Please design the rear half of the guard round a machine's turning base. It keeps splashed water, stone grit and hands away from moving cables. Heights are from the floor, angles about the vertical axis.

It sits against a round iron rim, 842 mm across, from 72 to 95 mm high, with a ledge under it at 72. The rim has M6 threads at 85 mm high, at 74°, 116°, 158° and 200°. A disc turns above; its underside is at 316 mm at the lowest. At one end stands a flat plate that faces 45°, its inner face 402 mm from the axis and 186 mm wide to each side. It stands on the rim's top, and under 112 mm high it is only 110 mm wide to each side. At the other end the front half begins at 210.1°. The guard must come off sideways without lifting the machine. It carries no load beyond a knock or a leaning hand. 500 a year.

A curved band does the whole job, so I cut it flat from 2 mm S235, about 1,100 x 240 mm, and roll it to 421 mm inside radius to lie on the rim. Powder coat keeps the water off the steel.

It stands on the ledge at 72 mm and ends at 312, which leaves 4 mm under the turning disc. It runs from 64° to 209.9°. At 64° its outer corner lies 423 x cos 19° = 400 mm toward the flat plate, 2 mm behind it. Under 112 mm the plate is too narrow to cover that corner, which lies 137 mm to the side: a band cut straight down there would leave a hole 27 mm wide and 17 mm high above the rim, enough for a finger and for splashed water. So a tongue, from 72 to 110 mm high, runs on to 60.5°. It ends 2.5 mm beside the plate's foot, and passes 2 mm under the plate's wider part. At the other end 0.2° leaves a joint of 1.5 mm to the front half. With the tongue the arc is 149°, less than a half circle, so the band pulls straight off sideways.

Four 6.6 mm holes take the M6 screws. They are drilled in a jig after rolling, because the rolled length varies more than the holes' 0.6 mm of play.

The part in build123d (millimetres):

```python
"""Rear guard."""

import math
from typing import NamedTuple
from build123d import *

SWIVEL = 45  # the way the flat plate faces, in degrees
LEAD_IN = 0.5
PITCH = {3: 0.5, 4: 0.7, 5: 0.8, 6: 1, 8: 1.25, 10: 1.5, 12: 1.75, 16: 2, 20: 2.5, 24: 3}
TAP_DRILL = {3: 2.5, 4: 3.3, 5: 4.2, 6: 5, 8: 6.8, 10: 8.5, 12: 10.2, 16: 14, 20: 17.5, 24: 21}
CLEAR = {3: 3.4, 4: 4.5, 5: 5.5, 6: 6.6, 8: 9, 10: 11, 12: 13.5, 16: 17.5, 20: 22, 24: 25}
POINT = 0.3  # a 118 degree drill point's height, in diameters
SEAL_LEAD = 2, 30  # radial height and angle of a lead-in that a seal passes
LEAD_LONG = SEAL_LEAD[0] / math.tan(math.radians(SEAL_LEAD[1]))


def polar(radius, angle):
    return radius * math.cos(math.radians(angle)), radius * math.sin(math.radians(angle))


def radial(radius, angle, z):
    """The plane that looks out from the z axis."""
    return Plane((*polar(radius, angle), z), x_dir=(*polar(1, angle + 90), 0), z_dir=(*polar(1, angle), 0))


CENTRE = ((0, 0),)


class Seat(NamedTuple):
    """A round machined face with all above it cleared. cored: the hole that the core leaves in it; keep: the spigot left standing; seal: an O-ring slides into it."""

    name: str
    at: Plane
    d: float
    rise: float
    cored: float = 0
    keep: float = 0
    fit: bool = False
    seal: bool = False


class Groove(NamedTuple):
    """A circlip's groove in a milled bore, up from the plane."""

    name: str
    at: Plane
    d: float
    rise: float


class Flat(NamedTuple):
    """A face milled right across."""

    name: str
    at: Plane
    long: float
    wide: float
    rise: float


class Slot(NamedTuple):
    """A keyseat along the plane's x, with its floor on the plane."""

    name: str
    at: Plane
    long: float
    wide: float
    rise: float


class Holes(NamedTuple):
    """Holes down from a plane. spot: a spot face or counterbore that comes down to the plane from rise above it."""

    name: str
    at: Plane
    spots: tuple
    d: float
    depth: float
    tap: bool = False
    through: bool = False
    ream: bool = False
    spot: float = 0
    rise: float = 0
    fine: float = 0  # a fine thread's pitch

    @property
    def pitch(self):
        return self.fine or PITCH.get(self.d)

    @property
    def tapped(self):
        """A blind thread runs on by the tap's lead."""
        return self.depth + (1.25 * self.pitch if self.tap and not self.through else 0)

    @property
    def drilled(self):
        return self.depth + (0 if self.through else 3 * self.pitch if self.tap else 2 * self.ream)

    @property
    def drill(self):
        if self.tap:
            return self.d - self.fine if self.fine else TAP_DRILL[self.d]
        return round(self.d) - (0.1 if self.d < 13 else 0.5) if self.ream else self.d


def spin(profile, at=Plane.XY, mode=Mode.ADD):
    """Revolves corners (diameter, height), or (diameter, height, radius), about a plane's normal."""
    with BuildSketch(Plane(at.origin, at.x_dir, -at.y_dir)) as half:
        outline([(p[0] / 2, *p[1:]) for p in profile])
    revolve(half.sketch.faces(), Axis(at.origin, at.z_dir), mode=mode)


def outline(points, mode=Mode.ADD):
    """Sketches a polygon; a third number rounds that corner."""
    face = Face(Wire.make_polygon([p[:2] for p in points]))
    for x, y, radius in (p for p in points if len(p) > 2):
        face = face.fillet_2d(radius, [face.vertices().sort_by_distance((x, y, 0))[0]])
    add(face, mode=mode)


def disc(d, z0, z1, at=Plane.XY, mode=Mode.ADD, spots=CENTRE):
    with BuildSketch(at.offset(z0)) as plan:
        with Locations(*spots):
            Circle(d / 2)
    extrude(plan.sketch, z1 - z0, dir=at.z_dir, mode=mode)


def block(long, wide, z0, z1, radius=0, at=Plane.XY, mode=Mode.ADD, spots=CENTRE):
    with BuildSketch(at.offset(z0)) as plan:
        with Locations(*spots):
            RectangleRounded(long, wide, radius) if radius else Rectangle(long, wide)
    extrude(plan.sketch, z1 - z0, dir=at.z_dir, mode=mode)


def machine(cuts):
    """Takes seats, grooves, flats, keyseats and holes out of the piece being built."""
    for cut in cuts:
        if isinstance(cut, Seat):
            wide, deep = (SEAL_LEAD[0], LEAD_LONG) if cut.seal else (LEAD_IN, LEAD_IN)
            wall = [(cut.d, cut.rise - deep), (cut.d + 2 * wide, cut.rise)] if cut.fit and not cut.keep else [(cut.d, cut.rise)]
            inside = [(cut.keep - 2 * LEAD_IN, cut.rise), (cut.keep, cut.rise - LEAD_IN)] if cut.fit and cut.keep else [(cut.keep, cut.rise)]
            spin([(cut.keep, 0), (cut.d, 0), *wall, *inside], cut.at, Mode.SUBTRACT)
        elif isinstance(cut, Groove):
            disc(cut.d, 0, cut.rise, cut.at, Mode.SUBTRACT)
        elif isinstance(cut, Flat):
            block(cut.long, cut.wide, 0, cut.rise, at=cut.at, mode=Mode.SUBTRACT)
        elif isinstance(cut, Slot):
            with BuildSketch(cut.at) as plan:
                SlotOverall(cut.long, cut.wide)
            extrude(plan.sketch, cut.rise, dir=cut.at.z_dir, mode=Mode.SUBTRACT)
        else:
            with BuildPart(mode=Mode.PRIVATE) as hole:
                mouth = [(0, cut.rise), (cut.spot, cut.rise), (cut.spot, 0), (cut.d, 0)] if cut.spot else [(0, cut.rise), (cut.d, cut.rise)]
                run_on = [(cut.drill, -cut.tapped), (cut.drill, -cut.drilled)] if cut.drilled > cut.depth else []
                spin([*mouth, (cut.d, -cut.tapped), *run_on, (0, -cut.drilled - (0 if cut.through else POINT * cut.drill))])
            add([cut.at.location * Pos(spot) * hole.part for spot in cut.spots], mode=Mode.SUBTRACT)


DECK_D = 842
GUARD_Z, GUARD_THICK, GUARD_GAP, GUARD_SPLIT = (72, 312), 2, 38, 210
GUARD_ARCS = {"front": (GUARD_SPLIT + 0.1, 360 + SWIVEL - GUARD_GAP / 2), "rear": (SWIVEL + GUARD_GAP / 2, GUARD_SPLIT - 0.1)}  # each half comes off sideways
GUARD_SCREW_Z, GUARD_SCREWS = 85, (*range(218, 379, 40), *range(74, 201, 42))
TONGUE_END, TONGUE_TOP = 60.5, 110  # angle and height; the tongue closes the hole beside the flat plate's foot
HATCH_AT = 318
HATCH_Z = (100, 226)
HATCH_SCREWS = [(HATCH_AT + a, z) for a in (-6.5, 6.5) for z in (HATCH_Z[0] + 11, HATCH_Z[1] - 11)]
GUARD_R = DECK_D / 2
INLETS = {"water": (4, 140), "air": (4, 185)}  # angle and height; both are in the front half
GUARD_HOLES = tuple(Holes(name, radial(GUARD_R + GUARD_THICK, a, z), CENTRE, d, 4, through=True, rise=1)
                    for name, d, places in (("deck screw", CLEAR[6], [(a, GUARD_SCREW_Z) for a in GUARD_SCREWS]), ("rivet nut", 6, HATCH_SCREWS), ("inlet", 16.5, INLETS.values()))
                    for a, z in places)


def shell(radius, middle, arc, z0, z1, thick=GUARD_THICK, mode=Mode.ADD):
    """A rolled band about the vertical axis."""
    with BuildSketch(Plane.XZ.rotated((0, 0, middle - arc / 2))) as wall:
        outline([(radius, z0), (radius + thick, z0), (radius + thick, z1), (radius, z1)])
    revolve(wall.sketch.faces(), Axis.Z, arc, mode=mode)


def guard_half(name):
    """The middle and the arc of a half of the guard, and the holes in it."""
    start, end = GUARD_ARCS[name]
    middle, arc = (start + end) / 2, end - start
    return middle, arc, [hole for hole in GUARD_HOLES if hole.at.z_dir.get_angle(Vector(polar(1, middle))) < arc / 2]


middle, arc, holes = guard_half("rear")
start, _ = GUARD_ARCS["rear"]
with BuildPart() as guard:
    shell(GUARD_R, middle, arc, *GUARD_Z)
    shell(GUARD_R, (TONGUE_END + start) / 2, start - TONGUE_END, GUARD_Z[0], TONGUE_TOP)
    machine(holes)

result = guard.part
```
